- One of two parallel beams under a tray gripper's deck. It carries a ball guide for the sliding jaw and ties the jaws together.
- Datum: the beam's rear end, at mid-height. Plates close it there and at 750 mm, each with two M8 screws 15 mm above and below the middle.
- On top: the deck, with M8 screws at 165, 445 and 705 mm.
- Below: a guide rail 20 mm wide, with eight M5 screws from 105 to 525 mm, 60 apart.
- A cylinder 64 mm square lies beside it at mid-height and must clear the deck.
- Clamping bends each beam with 165 N m.
- Weight counts against the robot's payload.
- 800 a year.

Everything on this beam is screwed to straight faces, so a length of extruded profile does the job. I take a 30 x 90 mm slotted section in 6063-T6, saw it to 750 mm, and drill and tap it in a jig.

The 90 mm height leaves 13 mm between the cylinder and the deck. It is also the stiff direction: 165 N m gives about 5 MPa. The 30 mm width seats the 20 mm rail with 5 mm to spare on each side.

The profile has three slots in each flank, at mid-height and 30 mm above and below. The end screws at ±15 mm fall in the full-width metal between them. The deck's and rail's screws enter the 16 mm web that remains between opposite slots; an M8 leaves 4 mm on each side there. The beam weighs about 4.5 kg.

The part in CadQuery (millimetres):

```python
"""Gripper beam."""

import math
import cadquery as cq

X, Y, Z = cq.Vector(1, 0, 0), cq.Vector(0, 1, 0), cq.Vector(0, 0, 1)
PITCH = {5: 0.8, 8: 1.25}

NECK, DECK_THICKNESS, BEAM, BEAM_Y, BEAM_ENDS = 95, 15, (30, 90), 185, (-455, 295)
BEAM_LENGTH, BEAM_TOP = BEAM_ENDS[1] - BEAM_ENDS[0], -NECK - DECK_THICKNESS
BEAM_MIDDLE, BEAM_BOTTOM = BEAM_TOP - BEAM[1] / 2, BEAM_TOP - BEAM[1]
RAIL_AT = -140
CARRIAGE_THICKNESS = 12
FIXED_THICKNESS = 6
# Bolts: spots, out, size, length, grip; spots lie on the tapped face; grip is what they clamp
DECK_BOLTS = ([cq.Vector(x, BEAM_Y, BEAM_TOP) for x in (-290, -10, 250)], Z, 8, 30, DECK_THICKNESS)
RAIL_BOLTS = ([cq.Vector(RAIL_AT + x, BEAM_Y, BEAM_BOTTOM) for x in range(-210, 211, 60)], Z * -1, 5, 20, 10)
BEAM_END_BOLTS = [([cq.Vector(x, BEAM_Y, BEAM_MIDDLE + z) for z in (-15, 15)], out, 8, length, grip)
                  for x, out, length, grip in zip(BEAM_ENDS, (X * -1, X), (30, 20), (CARRIAGE_THICKNESS, FIXED_THICKNESS))]
BEAM_AT = cq.Vector(BEAM_ENDS[0], BEAM_Y, BEAM_MIDDLE)
BEAM_FLANK = [(15, -45)] + [(y, z + dz) for z in (-30, 0, 30) for y, dz in ((15, -4), (12.5, -4), (12.5, -7), (8, -7), (8, 7), (12.5, 7), (12.5, 4), (15, 4))] + [(15, 45)]
BEAM_SECTION = BEAM_FLANK + [(-y, -z) for y, z in BEAM_FLANK]


def tapped(at, out, size, depth):
    """A blind tapped hole with its drill point, revolved about out."""
    pitch = PITCH[size]
    d = round(size - pitch + 0.01, 1)
    tap_depth = depth + 2 * pitch
    drill_depth = tap_depth + 2 * pitch
    point = d / 2 / math.tan(math.radians(59))
    return (
        cq.Workplane(cq.Plane(origin=at, xDir=Y, normal=Y.cross(out)))
        .polyline([
            (0, 0),
            (size / 2, 0),
            (size / 2, -tap_depth),
            (d / 2, -tap_depth),
            (d / 2, -drill_depth),
            (0, -drill_depth - point),
        ])
        .close()
        .revolve(360, (0, 0, 0), (0, 1, 0))
    )


beam = cq.Workplane("YZ").polyline(BEAM_SECTION).close().extrude(BEAM_LENGTH)
for spots, out, size, length, grip in (DECK_BOLTS, RAIL_BOLTS, *BEAM_END_BOLTS):
    for spot in spots:
        beam = beam.cut(tapped(spot - BEAM_AT, out, size, length - grip))

result = beam
```
